Two straps hold a leg support's lower link to the calf, and this part spreads them wider than the link. Measure from the knee axis, down the link's centreline.

The link is a plywood plate 80 mm wide. Its back, towards the leg, has hollows 64 mm wide at 112 to 150 mm and at 230 to 268 mm. Four round washers, 32 mm across and 4 mm thick, stand on that back at 90, 170, 210 and 290 mm; their screws must stay within reach of a key. The straps are 38 mm webbing, centred at 128 and 252 mm. They run over the link's outer face and pass to the leg on both sides, no nearer than 44 mm to the centreline. An 80 mm wide foam pad will lie against the leg side.

The knee's 6 N m proof load may fall on the upper strap alone: 47 N. A knee pad occupies the first 40 mm. Keep it light; it gets damp. Five a year.

The load is small, so low mass and a flat glued joint matter most. Birch plywood, routed in one pass, suits both and glues well to a plywood link. Left bare, it would swell in the damp and could delaminate: it needs exterior-bonded plywood, a waterproof glue, and varnish on every face and edge outside the joint, the slots' edges too.

It is 6 mm thick, which buries the 4 mm washers, so the pad lies flat over them. The outline is 240 × 120 mm, from 70 to 310 mm below the knee. Slots of 50 × 7 mm, 48 mm either side of the centreline, pass the webbing with room to thread it. Outside each slot 8.5 mm of wood remains. If the webbing pulls sideways on it with 47 N, that strip sees about 5 MPa as a simple beam.

A 140 × 64 mm window clears the two middle washers, and a 64 mm wide notch at each end clears the others. The strips beside them overlap the link by 8 mm on each side, outside its hollows: about 3,800 mm² of glue. Two 10 mm bridges keep both sides in one piece.

The part in build123d (millimetres):

```python
"""Shank cross piece."""

from build123d import *

PLATE_W = 80
CROSS_T = 6
SHANK_CROSS_L, SHANK_CROSS_W, SHANK_CROSS_AT = 240, 120, 190
CROSS_R = 3
RIB_AT, RIB_W, RIB_BLEND = 46, 72, 4  # sizes of a rib, which this part doesn't have: rib is False below
SHANK_WINDOWS = [(50, 110, 64), (120, 260, 64), (270, 330, 64)]
WINDOW_R = 8
SLOT_L, SLOT_W, SLOT_R = 50, 7, 2  # for 38 mm webbing
SHANK_SLOT_AT, SHANK_SLOT_Y = (127, 253), 48


def openings(sizes):
    with BuildSketch() as outlines:
        for start, end, wide in sizes:
            with Locations(((start + end) / 2, 0)):
                RectangleRounded(end - start, wide, WINDOW_R)
    return outlines.sketch


at = SHANK_CROSS_AT
length = SHANK_CROSS_L
width = SHANK_CROSS_W
straps = SHANK_SLOT_AT
slot_y = SHANK_SLOT_Y
windows = SHANK_WINDOWS
rib = False

with BuildPart() as cross:
    with BuildSketch() as outline:
        with Locations((at, 0)):
            RectangleRounded(length, width, CROSS_R)
        if rib:
            with Locations((RIB_AT, 0)):
                RectangleRounded(at - RIB_AT, RIB_W, CROSS_R, align=(Align.MIN, Align.CENTER))
            fillet(outline.vertices().filter_by(lambda v: abs(v.X - at + length / 2) < 0.01 and abs(v.Y) < PLATE_W / 2), RIB_BLEND)
        with Locations(*[(x, y) for x in straps for y in (slot_y, -slot_y)]):
            RectangleRounded(SLOT_L, SLOT_W, SLOT_R, mode=Mode.SUBTRACT)
        add(openings(windows), mode=Mode.SUBTRACT)
    extrude(amount=CROSS_T)

result = cross.part
```
